Press tools screw onto the front of this piece, which passes 400 kN, push or pull, into a hollow ram. Counted from its front end, the tool takes an M64 x 2 male thread up to a shoulder at 60, an 85 mm spanner holds the ram just behind that, and from 150 on the ram continues as an S355 tube, 100 outside and 78 inside, and both slide in the same bushes. The polyurethane rod seal and the wiper, both for a 100 mm rod, are pushed on over the front after the ram is in place; 150 pieces are made a year.

The tip must join the tube for good and carry a full pull, so I turn it from S355 like the tube and butt weld it. Its rear end is bored 78 for 28 mm, with an 8 mm floor radius. The weld then lies in plain 11 mm wall at 130 MPa.

The narrowest section is the thread relief: 58 mm across, 400 kN / 2,642 mm² = 151 MPa. Its floor is rounded by 3 mm to soften the notch.

The 85 mm flats are milled on a part turned down to 96, so their corners pass inside the seal's lip. A 20 degree ramp behind them opens the lip to 100. A centre hole in the front face supports the welded ram for grinding.

The model, in build123d:

```python
"""Ram tip."""

import math
from collections import namedtuple
from build123d import *

Thread = namedtuple("Thread", "d pitch")
M64X2 = Thread(64, 2)
DRILL_POINT = 140
EDGE, LEAD_IN = 0.5, 1  # chamfers on the flats' front edges, and on the shoulder's rim
RAMP_ANGLE = 20
FAR = 0
NEAR = 180
FRONT, REAR = -1, 1
SIDE = 250
HALF = SIDE / 2
RAM_D = 100
RAM_BORE = 78
TIP_THREAD_L = 60
TIP_NECK_L = 90
TIP_BORE_L, TIP_BORE_ROOT = 28, 8  # the tip ends as a tube, so that its weld lies in plain wall
RELIEF_D, RELIEF_W, RELIEF_ROOT, TIP_CHAMFER = 58, 5, 3, 2  # the relief's round floor ends inside the thread's diameter, clear of the tool's mouth
RELIEF_Z, RELIEF_CHAMFER = TIP_THREAD_L - RELIEF_W, (M64X2.d - RELIEF_D) / 2
FLATS, FLATS_L, FLATS_D = 85, 29, 96  # the rod seal passes clear of the flats, and a ramp behind them opens it
TIP_RAMP_Z, TIP_RAMP_L = TIP_THREAD_L + FLATS_L + 1, (RAM_D - FLATS_D) / 2 / math.tan(math.radians(RAMP_ANGLE))
CENTRE_D, CENTRE_DEPTH, CENTRE_MOUTH_D, CENTRE_ANGLE = 4, 8, 8.5, 60  # DIN 332 A 4
TIP_L = TIP_THREAD_L + TIP_NECK_L
TIP_FLOOR_Z = TIP_L - TIP_BORE_L


def on_end(spots, z, way):
    """Places at spots (x, y) on a face that looks to the front or the rear."""
    return [Location((x, y, z), (0, 0 if way == REAR else 180, 0)) for x, y in spots]


def on_face(angle, z, across=0, height=HALF):
    """A place at that angle about the axis and that height from it; its x runs to the rear and its z outward."""
    c, s = math.cos(math.radians(angle)), math.sin(math.radians(angle))
    return Location(Plane((height * c + across * s, height * s - across * c, z), x_dir=(0, 0, 1), z_dir=(c, s, 0)))


DOWN = (Align.CENTER, Align.CENTER, Align.MAX)


def polygon_section(points):
    """A half section through (diameter, z), to revolve about z."""
    with BuildSketch(Plane.XZ) as section:
        with BuildLine():
            Polyline(*[(d / 2, z) for d, z in points], close=True)
        make_face()
    return section.sketch


def point_length(d):
    return d / 2 / math.tan(math.radians(DRILL_POINT / 2))


def plain_hole(d, depth):
    Cylinder(d / 2, depth, align=DOWN, mode=Mode.SUBTRACT)


def drilled_hole(d, depth):
    plain_hole(d, depth)
    with Locations((0, 0, -depth)):
        Cone(0, d / 2, point_length(d), align=DOWN, mode=Mode.SUBTRACT)


def turned_corner(builder, d, z):
    """The edge of that diameter, at that z."""
    return builder.edges().filter_by(GeomType.CIRCLE).filter_by(lambda edge: abs(2 * edge.radius - d) < 0.01 and abs(edge.arc_center.Z - z) < 0.01)


def tip_outline(stock=0):
    """Points (diameter, z) from the thread to the weld, with so much stock a side on the ram's diameter."""
    rod = RAM_D + 2 * stock
    return [(M64X2.d - 2 * TIP_CHAMFER, 0), (M64X2.d, TIP_CHAMFER), (M64X2.d, TIP_THREAD_L), (FLATS_D - 2 * LEAD_IN, TIP_THREAD_L), (FLATS_D, TIP_THREAD_L + LEAD_IN), (FLATS_D, TIP_RAMP_Z),
            (rod, TIP_RAMP_Z + TIP_RAMP_L + stock / math.tan(math.radians(RAMP_ANGLE))), (rod, TIP_L)]


CENTRE_CONE_L = CENTRE_MOUTH_D / 2 / math.tan(math.radians(CENTRE_ANGLE / 2))

with BuildPart() as tip:
    revolve(polygon_section([(0, 0), *tip_outline(), (0, TIP_L)]), Axis.Z)
    revolve(polygon_section([(M64X2.d, RELIEF_Z - RELIEF_CHAMFER), (RELIEF_D, RELIEF_Z), (RELIEF_D, TIP_THREAD_L), (M64X2.d, TIP_THREAD_L)]), Axis.Z, mode=Mode.SUBTRACT)
    fillet(turned_corner(tip, RELIEF_D, RELIEF_Z) + turned_corner(tip, RELIEF_D, TIP_THREAD_L), RELIEF_ROOT)
    with Locations((0, 0, TIP_L)):
        plain_hole(RAM_BORE, TIP_BORE_L)
    fillet(turned_corner(tip, RAM_BORE, TIP_FLOOR_Z), TIP_BORE_ROOT)
    with Locations(*[on_face(side, TIP_THREAD_L, height=FLATS / 2) for side in (NEAR, FAR)]):
        Box(FLATS_L, RAM_D, RAM_D - FLATS, align=(Align.MIN, Align.CENTER, Align.MIN), mode=Mode.SUBTRACT)
    chamfer(tip.edges().filter_by(Axis.Y).group_by(Axis.Z)[0], EDGE)
    with Locations(*on_end([(0, 0)], 0, FRONT)):  # the welded ram is ground on this centre
        drilled_hole(CENTRE_D, CENTRE_DEPTH)
        Cone(0, CENTRE_MOUTH_D / 2, CENTRE_CONE_L, align=DOWN, mode=Mode.SUBTRACT)

result = tip.part
```
